Between two gears in a robot's wrist runs an idler. It needs a fixed axle that stands out of the cast aluminium wall on one side only.

- Wall: reamed hole 10 H7, right through. The wall is 12 mm thick at one idler and 22 mm at the other. Behind it is open air, where the axle must not stand out and no oil may leak. The wall's face on the idler's side is the datum.
- Idler: a ball bearing 12 × 28 × 8 lies from 5 to 13 mm above the wall, with its inner ring standing still. The teeth reach from 5 to 17 mm.
- The bearing must not creep along the axle, and must come off for service.
- A cover closes the space 22 mm above the wall.
- Load: both neighbours push the same way with 222 N each, so 444 N, reversing.
- Oil bath, about 3,200 rpm at the gear.
- Two in each robot: 3,000 a year.

The axle is a cantilever, so the section at the wall counts. The 444 N act at the middle of the teeth, 11 mm out: 444 × 11 × 32 / (π × 10³) = 50 MPa. That is far below what tempered 42CrMo4 bears even when reversing. It is turned from bar and its journals are ground.

The foot is 0.03 mm oversize and is pressed 10 mm deep into the wall, with a tapered lead. With that lead it is 11 mm long, so it ends 1 mm inside the thinner wall. Sealant on the foot keeps the oil from creeping out along it. A collar of 15 × 5 mm ends the pressing and sets the bearing's height. It is wide enough to carry the inner ring and narrow enough to stay clear of the bearing's seal.

The bearing's journal is 11.985 mm, a push fit by hand, since a ring that stands still needs no tight seat. A groove for a 12 mm circlip starts at 13 mm, right above the bearing. The pin ends at 16.5 mm, 5.5 mm below the cover.

The model, in OpenSCAD:

```openscad
// Idler pin.

$fn = 96;

BEARING_6001 = [12, 28, 8];  // bore, outside diameter, width
CIRCLIP_12 = [11.5, 1.1];  // groove floor diameter, groove width
PRESS = 0.03;
PUSH = 0.015;  // play of a g6 pin in a bearing's inner ring that stands still under its load
NEAR_FLOOR = 70;
SPUR_Z = 75;
IDLER_COLLAR = SPUR_Z - NEAR_FLOOR;
// [diameter, z]
IDLER_PIN = [
    [9, -11],
    [10 + PRESS, -10],
    [10 + PRESS, 0],
    [15, 0],
    [15, IDLER_COLLAR],
    [12 - PUSH, IDLER_COLLAR],
    [12 - PUSH, 16],
    [11, 16.5]
];
PIN_CIRCLIP = [12, IDLER_COLLAR + BEARING_6001[2]];  // shaft diameter, start of the groove

// The solid of a turned profile about z.
module turn(outside) {
    rotate_extrude()
        polygon(concat(
            [for (p = outside) [p[0] / 2, p[1]]],
            [[0, outside[len(outside) - 1][1]], [0, outside[0][1]]]
        ));
}

module ring(bore, d, z0, z1) {
    rotate_extrude()
        translate([bore / 2, z0])
            square([(d - bore) / 2, z1 - z0]);
}

module groove(d, floor_d, start, width) {
    ring(floor_d, d + 1, start, start + width);
}

difference() {
    turn(IDLER_PIN);
    groove(PIN_CIRCLIP[0], CIRCLIP_12[0], PIN_CIRCLIP[1], CIRCLIP_12[1]);
}
```
